- Holds eight tube connectors down in the tip arm of a liquid dispenser.
- Datum: middle of the row, on the arm's ledge.
- Connectors at ±9, ±27, ±45 and ±63 mm. Their 7 mm flanges lie flush with the ledge.
- From each flange a 3.6 mm neck rises 3 mm. Above it a 3 mm tube is pushed on, and must come off with this part in place.
- The ledge is 11 mm wide and runs from -85 to +84 mm, with a wall along one side.
- M3 thumb screws at ±77 mm, with 10 mm heads.
- Pushing a tip on from below lifts one connector with about 10 N.
- Wetted by drips, wiped clean.
- 120 a year.

One flat strip can hold all eight connectors if its holes pass the necks but not the flanges. Holes of 4 mm do that: 0.2 mm round the neck, and 1.5 mm of metal over the flange's rim. At 2 mm thick it ends 1 mm below the tubes, so they pull off with the strip in place.

It is 10 mm wide, which leaves 0.5 mm to the wall, and 168 mm long.

The screws are 154 mm apart, so the middle is the weak place. There 10 N bends it by 0.6 mm, with 10 x 154/4 over 4 mm³ = 96 MPa beside a hole. Aluminium would bend nearly three times as far, so I take stainless 304, which also stands wiping. A user who pushes harder should hold the strip with a finger. It is laser cut and deburred.

The model, in CadQuery:

```python
"""Tip strip."""

import cadquery as cq

CLEAR = {3: 3.4, 4: 4.5}
CHANNELS = 8
VIAL_PITCH = 18
ROWS = [((CHANNELS - 1) / 2 - j) * VIAL_PITCH for j in range(CHANNELS)]
STRIP_W, STRIP_L, STRIP_T, STRIP_HOLE, THUMB_Y = 10, 168, 2, 4, 77


def make_tip_strip():
    """Two thumb screws hold it on the ledge, over the adapters' flanges; it stays on when tips or tubes are changed."""
    return (
        cq.Workplane("XY")
        .rect(STRIP_W, STRIP_L)
        .extrude(STRIP_T)
        .edges("|Z")
        .fillet(1.5)
        .cut(cq.Workplane("XY").pushPoints([(0, y) for y in ROWS]).circle(STRIP_HOLE / 2).extrude(STRIP_T))
        .cut(cq.Workplane("XY").pushPoints([(0, -THUMB_Y), (0, THUMB_Y)]).circle(CLEAR[3] / 2).extrude(STRIP_T))
    )


result = make_tip_strip()
```
